- Joins a robot's lower arm to its forearm and encloses the elbow motor. It hangs 900 mm out from the shoulder, so mass counts.
- Datum: the elbow axis (y, left); x forward, z up.
- Elbow reducer, on a 10 mm plate that also carries the motor: plate on y = -106, 186 bore, twelve M10 on 214.
- Forearm drive: on x = 215, centred at z = 175, 186 bore, eight M8 on 206. Its motor, 60 square, reaches in to x = 77, centred at y = 52.
- Motor: 130 square, y = -68 to 112, 55 shaft toward -y; exchanged from behind.
- Stop dampers, M16, on y = -112 at (x, z) = (146, 22) and (59, 136): 20 kN each.
- Valve plate: M6 on y = -114, z = 205, x = -118 and 138.
- Cables enter from below through a 50 hole at x = -105, y = 70.
- Rear cover: four M6 on x = -170, at y = -67 and 145, z = 10 and 140.
- Two rubber caps close 20 holes on top.
- User's equipment: four M8 on y = 194, at x = -45 and 25, z = 0 and 70. They go through the wall; M8 x 12 screws close them when unused.
- Within 170 of the axis, stay left of y = -116.
- Torque: 3,000 Nm peak. Dust. 20 a year.

Two drive seats at right angles around a motor make a hollow, curved box. At 20 a year that is a sand casting with a core. I choose A356 because each kilogram here costs the shoulder about 9 Nm.

The walls are 9 mm with 2.5° of draft. Metal gathers only where screws need it: 28 mm behind the elbow reducer's face, 26 mm behind the front face, 22 mm at the rear, and bosses under the dampers and valve plate. Each damper has an M16 thread 28 mm deep.

The rear mouth is 186 x 286 mm, well over the motor's 130 mm square. The left wall lies about 70 mm beyond the motor's end, so the motor can draw back its 55 mm shaft before it swings out.

A round pad on the left side has four M8 threads, by which the casting can be bolted down for machining. It is cored out to the wall's 9 mm, with a small boss at each thread, so it does not cool as a lump. Both bores and their faces are machined after casting.

CAD program (CadQuery, mm):

```python
"""Elbow housing."""

import math
import cadquery as cq


def grid(xs, ys):
    return [(x, y) for x in xs for y in ys]


def both(*values):
    return [side * v for v in values for side in (-1, 1)]


DOWN = (0, 0, -1)
FRONT = (-1, 0, 0)
REAR = (1, 0, 0)
NEAR = (0, -1, 0)
FAR = (0, 1, 0)
PITCH = {6: 1, 8: 1.25, 10: 1.5, 16: 2}  # ISO 261 coarse threads
LEAD = 0.8  # lead-in chamfer of seats and spigots
ELBOW_OFFSET = 175
RANGES = {"elbow": (-180, 75)}
CASE = {3: (236, 18, 214, 12, 10, 170, 30), 4: (230, 22, 206, 8, 8, 170, 34)}
HARNESS_WAY = 50
DOGS = {3: (148, -112, -120, (128, 165), (165, 195))}
DAMPER_D = 44
ELBOW_BACK, ELBOW_FRONT, ELBOW_WALL, ELBOW_SEAT, ELBOW_BORE = -170, 215, 9, -106, 186
ELBOW_ROWS = [(x, z0, z1, -y1, -y0, n) for x, z0, z1, y0, y1, n in (
    (ELBOW_BACK, -108, 268, -98, 176, 7), (-90, -136, 280, -102, 190, 7), (40, -138, 290, -103, 192, 7),
    (120, -92, 294, -105, 180, 6), (175, -10, 296, -113, 152, 4), (ELBOW_FRONT, 50, 297, -121, 126, 2.4))]
ELBOW_MOUTH = (-54, 132, -56, 230)
HARNESS_AT, SIDE_PAD = (-105, -70), (200, 194, -10, 70)  # the pad takes the user's equipment: diameter, face, middle
PAD_BOSS = (20, 12)  # the pad is cored out to the wall's thickness, but for a boss round each thread: diameter, depth
PAD_HOLES, BACK_HOLES = grid(both(35), [0, 70]), [(-65, 175), (20, 243)]
FRONT_HOLES = [(0, -CASE[4][2] / 2), (CASE[4][2] / 2, 0)]  # the housing is bolted to the mill's plate by these
ELBOW_CAPS, CAP_HOLE = {(-65, 70, 279.5): (-0.09, 0.03, 1), (177, 10, 295.5): (-0.03, 0.08, 1)}, 20
VALVE_AT = (10, 205)
VALVE_Y = -114
VALVE_SIZE = (280, 72, 34)


def under(z):
    return cq.Plane((0, 0, z), (1, 0, 0), DOWN)


def right(y, x=0, z=0):
    return cq.Plane((x, y, z), (1, 0, 0), NEAR)


def left(y, x=0, z=0):
    return cq.Plane((x, y, z), (1, 0, 0), FAR)


def ahead(x, z=0):
    return cq.Plane((x, 0, z), (0, 1, 0), REAR)


def behind(x, z=0):
    return cq.Plane((x, 0, z), (0, 1, 0), FRONT)


def ring(pcd, count, start=0):
    turns = [math.radians(start + 360 * k / count) for k in range(count)]
    return [(pcd / 2 * math.cos(a), pcd / 2 * math.sin(a)) for a in turns]


def disc(d, z0, z1, on, at=((0, 0),)):
    return cq.Workplane(on).workplane(offset=z0).pushPoints(at).circle(d / 2).extrude(z1 - z0)


def turned(profile, on, at=((0, 0),)):
    """Revolves corners (diameter, z) about z."""
    solid = (
        cq.Workplane("XZ")
        .polyline([(d / 2, z) for d, z in profile])
        .close()
        .revolve(360, (0, 0, 0), (0, 1, 0))
        .val()
    )
    return cq.Workplane(on).pushPoints(at).eachpoint(lambda loc: solid.moved(loc), True)


def drill(d, at, depth, on):
    """Plain holes, from the plane inward."""
    return disc(d, -depth, 0, on, at)


def seat(d, depth, on):
    """A bore with a lead-in, from the plane inward."""
    return turned([(0, 0), (d + 2 * LEAD, 0), (d, -LEAD), (d, -depth), (0, -depth)], on)


def tap(m, at, depth, on):
    """Blind threads, drilled three pitches deeper."""
    core, end = round(m - PITCH[m] + 0.01, 1), depth + 3 * PITCH[m]
    return turned([(0, 0), (m, 0), (m, -depth), (core, -depth), (core, -end), (0, -end - 0.3 * core)], on, at)


def inside_corners(shape):
    """The edges where two faces meet in a hollow: a casting is blended there."""
    faces, found = [(face, face.Edges()) for face in shape.Faces()], []
    for edge in shape.Edges():
        sides = [face for face, edges in faces if any(edge.isSame(e) for e in edges)]
        if len(sides) != 2:
            continue
        middle = edge.positionAt(0.5)
        a, b = (face.normalAt(middle).normalized() for face in sides)
        if a.getAngle(b) > math.radians(20) and shape.isInside(middle + (a - b).normalized() * 0.3):
            found.append(edge)
    return found


def section(x, y0, y1, z0, z1, n, slope):
    """The outline across X at x: y0 to y1 wide at height 0, z0 to z1 high. n: 2 an ellipse, 3 full, 6 nearly square. Both halves lean in from height 0 by slope, the draft."""
    y, half, edges = (y0 + y1) / 2, (y1 - y0) / 2, []
    for high in (z1, z0):
        lean = min(slope * abs(high), 0.6 * half)
        turns = [k * math.pi / 400 for k in range(401)]
        rise = [abs(math.sin(t)) ** (2 / n) if 0 < k < 400 else 0 for k, t in enumerate(turns)]
        fine = [
            cq.Vector(x, y + (half - lean * r) * math.copysign(abs(math.cos(t)) ** (2 / n), math.cos(t)), high * r)
            for t, r in zip(turns, rise)
        ]
        run = [0]
        for a, b in zip(fine, fine[1:]):
            run.append(run[-1] + (b - a).Length)
        points = [fine[0]]
        for k in range(1, 12):
            s = run[-1] * k / 12
            i = sum(r <= s for r in run) - 1
            points.append(fine[i] + (fine[i + 1] - fine[i]) * ((s - run[i]) / (run[i + 1] - run[i])))
        points.append(fine[-1])
        ways = [cq.Vector(0, -lean, way * high).normalized() * (run[-1] / 12) for way in (1, -1)]
        edges.append(cq.Edge.makeSpline(points, ways, parameters=list(range(13)), scale=False))
    return cq.Wire.assembleEdges(edges)


def even(rows):
    """Rows at even steps, on curves that pass through the given ones and never overshoot them: a loft through uneven sections bulges."""
    steps = [math.hypot(b[0] - a[0], max(abs(v - u) for u, v in zip(a[1:5], b[1:5]))) for a, b in zip(rows, rows[1:])]
    rates = [[(v - u) / h for u, v in zip(a, b)] for a, b, h in zip(rows, rows[1:], steps)]
    slopes = [
        rates[0],
        *([2 * p * q / (p + q) if p * q > 0 else 0 for p, q in zip(a, b)] for a, b in zip(rates, rates[1:])),
        rates[-1],
    ]
    out, count = [], min(max(round(sum(steps) / 15), 20), 40)
    for i in range(count):
        s, k = i * sum(steps) / (count - 1), 0
        while k < len(steps) - 1 and s > steps[k]:
            s, k = s - steps[k], k + 1
        t, h = s / steps[k], steps[k]
        out.append([
            (1 + 2 * t) * (1 - t) ** 2 * a + t * (1 - t) ** 2 * h * p + t * t * (3 - 2 * t) * b + t * t * (t - 1) * h * q
            for a, b, p, q in zip(rows[k], rows[k + 1], slopes[k], slopes[k + 1])
        ])
    return out


def laid(rows, wall, past):
    if wall:
        def slope(k, i):
            a, b = rows[max(k - 1, 0)], rows[min(k + 1, len(rows) - 1)]
            return (b[i] - a[i]) / (b[0] - a[0])

        inner = [
            (r[0], *(r[i] + wall * math.hypot(1, slope(k, i)) * (1 if i % 2 else -1) for i in range(1, 5)), r[5])
            for k, r in enumerate(rows)
        ]
        first, last = inner[0], inner[-1]
        return even([(first[0] - past, *first[1:]), *inner[1:-1], (last[0] + past, *last[1:])])
    return even(rows)


ALONG = cq.Plane((0, 0, 0), REAR, NEAR)  # lofts that run along x and are drawn from the mould along y


def body(rows, wall=0.0, past=1.0, draft=2.5):
    """A smooth solid along X through rows (x, y0, y1, z0, z1, n), cut square at its ends.
    With wall: the room inside, which runs past the open ends."""
    rows = laid(rows, wall, past)
    near = [(rows[max(k - 1, 0)], rows[min(k + 1, len(rows) - 1)]) for k in range(len(rows))]
    steep = [min(math.hypot(1, max(abs(b[1] - a[1]), abs(b[2] - a[2])) / (b[0] - a[0])), 4) for a, b in near]
    wires = [section(*r, math.tan(math.radians(draft)) * s).moved(ALONG.location) for r, s in zip(rows, steep)]
    return cq.Workplane(obj=cq.Solid.makeLoft(wires))


def case_holes(axis):
    _, _, pcd, count, *_ = CASE[axis]
    return ring(pcd, count, 180 / count)


def damper_places():
    """The two dampers' places (x, z) on the housing's right side, from the elbow axis, which is axis 3."""
    orbit, *_, (back, front) = DOGS[3]
    low, high = [-end for end in RANGES["elbow"][::-1]]
    half = math.degrees(math.asin(DAMPER_D / 2 / orbit))
    return [ring(2 * orbit, 1, 90 - angle)[0] for angle in (back + low - half, front + high + half)]


def lid_screws():
    y0, y1, z0, z1 = ELBOW_MOUTH
    return grid((y0 - 13, y1 + 13), (-10, -140))


def valve_screws():
    return grid(both(VALVE_SIZE[0] / 2 - 12), [0])


def elbow_body():
    housing = (
        body(ELBOW_ROWS)
        .union(turned([(0, 0), (30, 0), (38, -22), (0, -22)], right(VALVE_Y, *VALVE_AT), valve_screws()))
        .union(turned([(0, 0), (SIDE_PAD[0], 0), (SIDE_PAD[0] + 12, -14), (0, -14)], left(*SIDE_PAD[1:])))
        .union(turned([
            (0, ELBOW_SEAT), (CASE[3][0] + 4, ELBOW_SEAT), (CASE[3][0] + 10, ELBOW_SEAT + 50), (0, ELBOW_SEAT + 50),
        ], left(0)))
    )
    housing = housing.newObject(inside_corners(housing.val())).fillet(3)
    return housing.union(
        turned([(0, 0), (DAMPER_D + 2, 0), (DAMPER_D + 6, -26), (0, -26)], right(DOGS[3][1]), damper_places())
    )


def elbow_room():
    y0, y1, z0, z1 = ELBOW_MOUTH
    x0, x1 = ELBOW_BACK + 22, ELBOW_FRONT - 26
    mouth = (
        cq.Workplane(ahead(ELBOW_BACK))
        .center((y0 + y1) / 2, (z0 + z1) / 2)
        .rect(y1 - y0, z1 - z0)
        .extrude(24)
        .edges("|X")
        .fillet(40)
    )
    pad_x, pad_z = SIDE_PAD[2:]
    pad = (
        turned(
            [(0, 0), (SIDE_PAD[0] - 10, 0), (SIDE_PAD[0] + 2, -14), (0, -14)],
            left(SIDE_PAD[1] - ELBOW_WALL, pad_x, pad_z),
        )
        .faces(">Y")
        .edges()
        .fillet(3)
    )
    return (
        body(ELBOW_ROWS, ELBOW_WALL)
        .intersect(cq.Workplane().box(x1 - x0, 400, 550, centered=False).translate((x0, -200, -200)))
        .cut(disc(CASE[3][0] + 28, ELBOW_SEAT - 60, ELBOW_SEAT + 28, left(0)))
        .cut(disc(DAMPER_D, -46, 0, right(DOGS[3][1]), damper_places()))
        .union(mouth)
        .union(disc(ELBOW_BORE - 8, -28, 0, ahead(ELBOW_FRONT, ELBOW_OFFSET)))
        .union(disc(ELBOW_BORE - 8, ELBOW_SEAT, ELBOW_SEAT + 30, left(0)))
        .union(pad)
        .cut(disc(PAD_BOSS[0], -PAD_BOSS[1], 0, left(*SIDE_PAD[1:]), PAD_HOLES))
    )


housing = (
    elbow_body()
    .cut(elbow_room())
    .cut(seat(ELBOW_BORE, 29, right(ELBOW_SEAT)))
    .cut(tap(CASE[3][4], case_holes(3), 19, right(ELBOW_SEAT)))
    .cut(seat(ELBOW_BORE, 27, ahead(ELBOW_FRONT, ELBOW_OFFSET)))
    .cut(tap(8, ring(CASE[4][2], 8), 18, ahead(ELBOW_FRONT, ELBOW_OFFSET)))
    .cut(drill(6.8, FRONT_HOLES, 26, ahead(ELBOW_FRONT, ELBOW_OFFSET)))
    .cut(drill(6.8, BACK_HOLES, 22, ahead(ELBOW_BACK + 22)))
    .cut(drill(8, PAD_HOLES, 16, left(*SIDE_PAD[1:])))
    .cut(tap(6, lid_screws(), 14, behind(ELBOW_BACK)))
    .cut(tap(6, valve_screws(), 11, right(VALVE_Y, *VALVE_AT)))
    .cut(tap(16, damper_places(), 28, right(DOGS[3][1])))
    .cut(drill(HARNESS_WAY, [HARNESS_AT], 40, under(-140)))
)
for at, way in ELBOW_CAPS.items():
    housing = housing.cut(disc(CAP_HOLE, -12, 2, cq.Plane(at, normal=way)))

result = housing
```
